- Round housing for the display on the column of a rotating radiotherapy gantry.
- Datum: centre of its front plane; x across, y up, depth backward.
- Column: a vertical cylinder of radius 680, its axis 720 behind the front plane. The seam should be 1 to 3 mm.
- Display: screen 244 × 164, centred, passing through the front; body 284 × 204 behind.
- Lamp and laser with 22 mm mountings at x = 0, y = −165 and 178.
- Four M4 posts at x = ±20, y = ±210, cut to suit.
- A flat disc of 440 is bonded to the front, with access holes over the posts.
- At most 500 across.
- Turns with the gantry; leaned on by hand; wiped with disinfectant.
- 15 a year.

Fifteen shallow cups a year don't pay for an injection mould, so this one is vacuum-formed from ABS over a simple tool, trimmed on a router and painted. The wall is 4 mm.

The front is 468 mm across and its wall flares by about 5°, which frees it from the tool. An 8 mm outer edge radius keeps the sheet from thinning there and still leaves a flat seat for the 440 mm disc.

The rim has to follow a round column. It is trimmed to a radius of 681.5 mm, so the cup is 38.5 mm deep at top and bottom and about 82 mm at the sides, with a 1.5 mm seam.

The opening is 260 × 180 mm: 8 mm free round the screen, with the display's body overlapping 12 mm behind. The M4 screws are countersunk, so the disc lies flat, and the whole display comes off by those four.

The model, in CadQuery:

```python
"""Display bezel."""

import math
import cadquery as cq


def cos(degrees):
    return math.cos(math.radians(degrees))


def grid(xs, ys):
    return [(x, y) for x in xs for y in ys]


def pair(size, centre=0):
    return (centre - size, centre + size)


CLEAR = {3: 3.4, 4: 4.5, 5: 5.5, 6: 6.6, 8: 9, 10: 11, 12: 13.5, 16: 17.5, 20: 22, 24: 26}
SUNK_HEAD = {3: 6.72, 4: 8.96, 5: 11.2, 6: 13.44, 8: 17.92, 10: 22.4, 12: 26.88, 16: 33.6}

WALL = 4
COLUMN_EDGE = -1062
COLUMN_CROWN = -1018
BEZEL_X, BEZEL_R = -978, 234
FRONT_R = 680


def cup_form(face_r, rim_r, depth, bulge, edge_r, inset):
    """A round cup, face down on z = 0, whose wall bulges."""
    slope = math.degrees(math.atan2(rim_r - face_r, depth))
    step = inset / cos(slope)
    half = (
        cq.Sketch()
        .arc((face_r - step, 0), ((face_r + rim_r) / 2 + bulge - step, depth / 2), (rim_r - step, depth))
        .segment((0, depth))
        .segment((0, 0))
        .close()
        .assemble()
    )
    if inset:
        half = half.push([(0, 0)]).rect(2 * rim_r, 2 * inset, mode="s").reset()
    corner = cq.selectors.NearestToPointSelector((face_r - step, inset, 0))
    half = half.vertices(corner).fillet(edge_r - inset).reset()
    return cq.Workplane("XZ").placeSketch(half).revolve(360, (0, 0, 0), (0, 1, 0))


def bezel_form(inset):
    return cup_form(BEZEL_R, BEZEL_R + 7, BEZEL_X - COLUMN_EDGE, 1, 8, inset)


BEZEL_POSTS = grid(pair(20), pair(210))
SEAM = 1.5

SCREEN = (122, 82)  # half sizes
LAMP_DROP = 165
PORT_RISE = 178
BEZEL_RIM = (BEZEL_X - COLUMN_CROWN + FRONT_R, FRONT_R + SEAM)  # how far the column's axis lies behind the front, and the radius to which the rim is trimmed

column = cq.Workplane("XZ", origin=(0, 0, BEZEL_RIM[0])).circle(BEZEL_RIM[1]).extrude(300, both=True)
display_window = (
    cq.Workplane("XY")
    .rect(2 * (SCREEN[0] + 8), 2 * (SCREEN[1] + 8))
    .extrude(2 * WALL)
    .edges("|Z")
    .fillet(10)
)
ports = cq.Workplane("XY").pushPoints([(0, -LAMP_DROP), (0, PORT_RISE)]).circle(11).extrude(WALL)

bezel = (
    bezel_form(0)
    .cut(bezel_form(WALL))
    .cut(column)
    .cut(display_window)
    # Holes for ISO 10642 screws whose heads lie flush with the face
    .faces("<Z")
    .workplane(origin=(0, 0, 0))
    .pushPoints(BEZEL_POSTS)
    .cskHole(CLEAR[4], SUNK_HEAD[4], 90)
    .cut(ports)
)

result = bezel
```
